In a robot's wrist a small servo motor drives a reducer directly, and this part joins the two, with the motor's face and the reducer's back 18.5 mm apart. The motor has a shaft seal, a 30 mm pilot 2.5 mm high and four M4 screws on a 46 mm circle; the reducer has a 50 mm register and four M3 threads on a 63 mm circle, and its wave generator's hub, 21 mm across, turns in between. The reducer's grease must not reach the motor or the wrist, the wrist's body gets its protective earth from the motor's case through this part, the assembled drive slides in through a 74 mm bore, the motor weighs 0.7 kg and gives about 0.75 N m at peak, and 300 are wanted a year.

Motor and reducer must share one axis, so both registers are turned on one piece of 6061: a 30 mm bore for the motor's pilot and a 50 mm spigot, 1.5 mm high, for the reducer. Its 72 mm outside passes the 74 mm bore with 1 mm all round.

Four M3 screws go through its full length into the reducer, from the motor's side. They are fitted before the motor, which then takes four M4 threads 9 mm deep, turned 45° from them so that the two sets keep apart.

Inside, a 38 mm bore gives the hub room. Grease could creep out along the two end faces, so each has a groove 1.55 mm deep for an O-ring of 2 mm cord, inside its circle of screws: 52 mm at the reducer and 33 mm at the motor. The part is left bare, with neither anodising nor paint. An anodic film insulates, so the wrist's earth would hang on what the screws happen to scratch through. Bare, the two end faces carry it from the motor to the reducer's housing, metal on metal, as the O-rings are pressed wholly into their grooves. Inside the closed wrist, 6061 needs no coating against rust or wear.

CAD program (FreeCAD, mm):

```python
"""J6 motor adapter. It is left bare, as the wrist's protective earth passes through its end faces."""

import math
import FreeCAD as App
import Part
from FreeCAD import Vector

PLAY, LEAD_IN = 0.04, 0.5  # off each spigot's diameter; chamfer of bores and spigots
WRIST_END = 130


def polar(r, angle):
    return Vector(r * math.cos(math.radians(angle)), r * math.sin(math.radians(angle)), 0)


def ring(r, count, start=0):
    return [polar(r, start + 360 * k / count) for k in range(count)]


def turned(profile):
    """A solid of revolution from its half section (r, z)."""
    points = [Vector(r, 0, z) for r, z in profile]
    face = Part.Face(Part.makePolygon(points + points[:1]))
    return face.revolve(Vector(0, 0, 0), Vector(0, 0, 1), 360)


PITCH = {3: 0.5, 4: 0.7, 5: 0.8, 6: 1, 8: 1.25, 10: 1.5, 12: 1.75}
TAP_DRILL = {3: 2.5, 4: 3.3, 5: 4.2, 6: 5, 8: 6.8, 10: 8.5, 12: 10.2}
CLEARANCE = {3: 3.4, 4: 4.5, 5: 5.5, 6: 6.6, 8: 9}
UNDER_TAP, DRILL_POINT = 2, 0.182  # pitches drilled past a thread; a 140 degree point, per diameter


def drill(spots, d, depth):
    """Tools for plain holes that go up from z = 0."""
    return [Part.makeCylinder(d / 2, depth, spot) for spot in spots]


def tap(spots, d, depth):
    """Tools for blind threaded holes that go up from z = 0."""
    r, core, end = d / 2, TAP_DRILL[d] / 2, depth + UNDER_TAP * PITCH[d]
    tool = turned([(0, 0), (r, 0), (r, depth), (core, depth), (core, end), (0, end + 2 * core * DRILL_POINT)])
    return [tool.translated(spot) for spot in spots]


# AC servo motor. Its face is z = 0, the shaft points to -z and the plugs to -x.
MOTOR_100 = {"pilot": 30, "circle": 46, "screw": 4}
# A strain wave unit. Its flange seats on z = 0 and its output looks up.
WAVE_20 = {"depth": 25.5}
J6_MOTOR_AT, ADAPTER_D, ADAPTER_CIRCLE, ADAPTER_PILOT_D = 86, 72, 63, 50


def broken(section, *corners_at, size=LEAD_IN):
    """The section with chamfers at those of its corners."""
    out = []
    for k, (r, z) in enumerate(section):
        if k not in corners_at:
            out.append((r, z))
            continue
        for r2, z2 in (section[k - 1], section[(k + 1) % len(section)]):
            length = math.hypot(r2 - r, z2 - z)
            out.append((r + size * (r2 - r) / length, z + size * (z2 - z) / length))
    return out


def spigot(d, play=PLAY):
    return (d - play) / 2


O_RING, O_RING_GROOVE = 2, (1.55, 2.8)  # cord; depth and width of its groove
ADAPTER_L = WRIST_END - WAVE_20["depth"] - J6_MOTOR_AT
ADAPTER_SECTION = broken([
    (MOTOR_100["pilot"] / 2, 0), (ADAPTER_D / 2, 0), (ADAPTER_D / 2, ADAPTER_L),
    (spigot(ADAPTER_PILOT_D), ADAPTER_L), (spigot(ADAPTER_PILOT_D), ADAPTER_L + 1.5),
    (19, ADAPTER_L + 1.5), (19, 4), (MOTOR_100["pilot"] / 2, 4),
], 0, 1, 4)
ADAPTER_HOLES = drill(ring(ADAPTER_CIRCLE / 2, 4), CLEARANCE[3], ADAPTER_L)
ADAPTER_THREADS = tap(ring(MOTOR_100["circle"] / 2, 4, 45), MOTOR_100["screw"], 9)
# height of the face, direction into the metal and inside diameter; each inside the circle of the screws that clamp its face, they close the reducer's grease room
ADAPTER_RINGS = {
    "J6 adapter O-ring": (ADAPTER_L, Vector(0, 0, -1), 52),
    "J6 motor O-ring": (0, Vector(0, 0, 1), 33),
}


def face_groove(z, inward, inside_d):
    depth, width = O_RING_GROOVE
    at = Vector(0, 0, z)
    outer = Part.makeCylinder((inside_d + O_RING + width) / 2, depth, at, inward)
    inner = Part.makeCylinder((inside_d + O_RING - width) / 2, depth, at, inward)
    return outer.cut(inner)


adapter = turned(ADAPTER_SECTION)
for tool in ADAPTER_HOLES + ADAPTER_THREADS:
    adapter = adapter.cut(tool)
for z, inward, inside_d in ADAPTER_RINGS.values():
    adapter = adapter.cut(face_groove(z, inward, inside_d))

result = adapter
Part.show(result)
```
